Design the plate that carries a robot's power electronics above its battery; 60 a year. The datum is the centre of four M5 threads, 440 mm apart across (x) and 150 mm apart lengthwise (y, sternward), in two mudguards whose flat tops begin at x = ±204. Battery terminals, 18 mm across, stand at x = ±60, y = 117.5 and must stay reachable. A bulkhead's flange ends at y = -115, and lifting eyes begin at x = ±235. The battery's case is 32 mm below the mudguards' tops.

Each unit has two M4 screws: three drivers (110 x 62 mm, screws 124 apart), a contactor (50 x 46, 64), two fuse holders (70 x 26, 84), an isolator (56 x 56, 70) and a board box (146 x 120, 158). A switch bracket takes two 4 mm rivets at x = 190, y = 1 and 23. Together they weigh about 2 kg, and a hand may press with 50 N.

The load is light, so a flat 3 mm sheet of aluminium 5052 will do, laser cut with all its holes. Over the 408 mm between the mudguards, 50 N in the middle gives 5 N m and 16 N/mm², with about 2 mm of sag. The battery's case is far enough below.

The plate measures 464 x 210 mm. It ends 3 mm short of the lifting eyes and 3.5 mm short of the terminals, so the battery can be disconnected with the plate in place.

The three drivers stand in one column at a pitch of 69 mm, 7 mm apart. The box, fuses, contactor and isolator fill the other side. Their 16 screw holes are 5.4 mm, for M4 clinch nuts pressed in from below. The units can then be fitted on the bench and changed from above, with no nut to hold over the battery. Four 5.5 mm holes take the M5 screws at the corners.

The part in CadQuery (millimetres):

```python
"""Deck plate."""

import cadquery as cq

SIDES = (1, -1)
CLEARANCE = {3: 3.4, 4: 4.5, 5: 5.5, 6: 6.6, 8: 9, 10: 10.5}
CLINCH = {4: (5.4, 7.9, 2), 5: (6.4, 8.7, 2), 6: (8.7, 11, 4), 8: (10.5, 14.4, 5.5)}  # shank, body, height
RIVET_HOLE = 4.2
SWITCH_PITCH = 22
COVER_SWITCH_X = 205
COVER_SWITCH_Y = -138
ANGLE_RIVET_AT = 15
SHEET = 3
DECK_PLATE_X, DECK_PLATE_Y, DECK_PLATE_L, DECK_PLATE_HOLES = 232, -150, 210, (440, 150)


def on_deck_plate(x, y, turn=0):
    return cq.Location((x, y, 0), (0, 0, 1), turn)


driver_places, box_place = [on_deck_plate(-128, y) for y in (-69, 0, 69)], on_deck_plate(34, -45)
contactor_place, fuse_place = on_deck_plate(180, -50, 90), on_deck_plate(20, 70)
isolator_place, branch_place = on_deck_plate(150, 55), on_deck_plate(137, -45, 90)
DRIVER_SPAN = 124
BOX_SPAN = 158
CONTACTOR_SPAN = 64
FUSE_SPAN = 84
ISOLATOR_SPAN = 70
unit_screws = [(place * cq.Location((s * span / 2, 0, 0))).toTuple()[0] for s in SIDES for place, span in
               (*((d, DRIVER_SPAN) for d in driver_places), (contactor_place, CONTACTOR_SPAN), (fuse_place, FUSE_SPAN),
                (branch_place, FUSE_SPAN), (isolator_place, ISOLATOR_SPAN), (box_place, BOX_SPAN))]
angle_rivets = [(COVER_SWITCH_X - ANGLE_RIVET_AT, COVER_SWITCH_Y - DECK_PLATE_Y + k * SWITCH_PITCH / 2) for k in SIDES]

plate = (
    cq.Workplane("XY")
    .box(2 * DECK_PLATE_X, DECK_PLATE_L, SHEET, centered=(True, True, False))
    .edges("|Z")
    .fillet(8)
    .faces(">Z")
    .workplane(origin=(0, 0, 0))
    .tag("top")
    .rect(*DECK_PLATE_HOLES, forConstruction=True)
    .vertices()
    .hole(CLEARANCE[5])
)
for places, d in ((unit_screws, CLINCH[4][0]), (angle_rivets, RIVET_HOLE)):
    plate = plate.workplaneFromTagged("top").pushPoints(places).hole(d)

result = plate
```
